I need a tray that holds a drone's battery on its plastic tank. Origin at the centre of the tray's underside, x forward.

The battery is 185 x 146 x 75 mm, weighs 4 kg, and slides in from the rear. It lies on 2 mm of foam, with the same foam at each end. The tank has M5 threads at (±104, ±52), whose collars hold the tray 1.5 mm off the tank's floor. Two straps, 22 wide and 1.2 thick, pass under the tray at x = ±50 and round the battery. The tank's flat floor is 144 wide and ends at x = 114. At the rear a moulded ramp, 54 wide at this level, comes forward to x = -97 and rises to z = 9.

The pack must not creep fore and aft; allow 120 N. Wet with pesticide at times. 1,000 a year.

The straps tie the battery to the tray, not to the tank, so the tray has to spread its weight, stop it sliding and pass the straps' pull on to the four screws. A folded sheet does all three. If the drone lies upside down, the battery's 39 N pulls at the straps, 54 mm in from the screws: 19.6 N x 54 mm = 1060 N mm on the 40 mm of floor left between the slots, or about 70 MPa, where the sheet yields at some 160. I use 1.5 mm 5052-H32, which takes a tight bend without cracking, laser-cut and anodised.

The floor is 224 x 140 mm. It reaches past the four screws, stays on the tank's flat, and is narrower than the battery, so the straps run straight down past its edges.

A lip 56 mm wide is bent up at each end, 7 mm above the floor. The lips stand 189 mm apart, which is the battery plus 2 mm of foam at each end. The rear lip's top is at z = 8.5, just below the ramp's crest, so the pack slides over it and drops in.

Each lip rises from a notch 62 mm wide. The notch frees the bend, and at the rear it lets the ramp come to within 1 mm of the lip. Fourteen slots lighten the floor.

CAD program (build123d, mm):

```python
"""Battery tray."""

from build123d import *

M5_CLEAR = 5.5
BATTERY = (185, 146, 75)
PAD_T = 2
TRAY_T, TRAY_L, TRAY_SCREW, TRAY_LIP, TRAY_BEND, TRAY_TAB = 1.5, 224, (104, 52), 7, 1.5, 56


def four(x, y):
    return [(i * x, j * y) for i in (-1, 1) for j in (-1, 1)]


TRAY_SEAT = BATTERY[0] + 2 * PAD_T  # between the lips
TRAY_W, TRAY_NOTCH = BATTERY[1] - 6, TRAY_TAB + 6


def tray_floor():
    """The tray's flat floor, with a notch at each end from which a lip rises."""
    with BuildSketch() as floor:
        RectangleRounded(TRAY_L, TRAY_W, 6)
        with Locations((TRAY_SEAT / 2 - TRAY_BEND + 20, 0), (-TRAY_SEAT / 2 + TRAY_BEND - 20, 0)):
            Rectangle(40, TRAY_NOTCH, mode=Mode.SUBTRACT)
        with Locations(*four(*TRAY_SCREW)):
            Circle(M5_CLEAR / 2, mode=Mode.SUBTRACT)
        with GridLocations(22, 64, 7, 2):
            SlotOverall(50, 12, rotation=90, mode=Mode.SUBTRACT)
    return floor.sketch


floor, start = tray_floor(), TRAY_SEAT / 2 - TRAY_BEND
with BuildPart() as tray:
    extrude(floor, amount=TRAY_T)
    with BuildSketch(Plane.XZ) as lips:
        with Locations((start, TRAY_T + TRAY_BEND)):
            Circle(TRAY_BEND + TRAY_T)
            Circle(TRAY_BEND, mode=Mode.SUBTRACT)
            Rectangle(5, 5, align=(Align.MIN, Align.MAX), mode=Mode.INTERSECT)
        with Locations((start + TRAY_BEND, TRAY_T + TRAY_BEND)):
            Rectangle(TRAY_T, TRAY_LIP - TRAY_BEND, align=(Align.MIN, Align.MIN))
        mirror(lips.sketch, Plane.YZ)
    extrude(amount=TRAY_TAB / 2, both=True)

result = tray.part
```
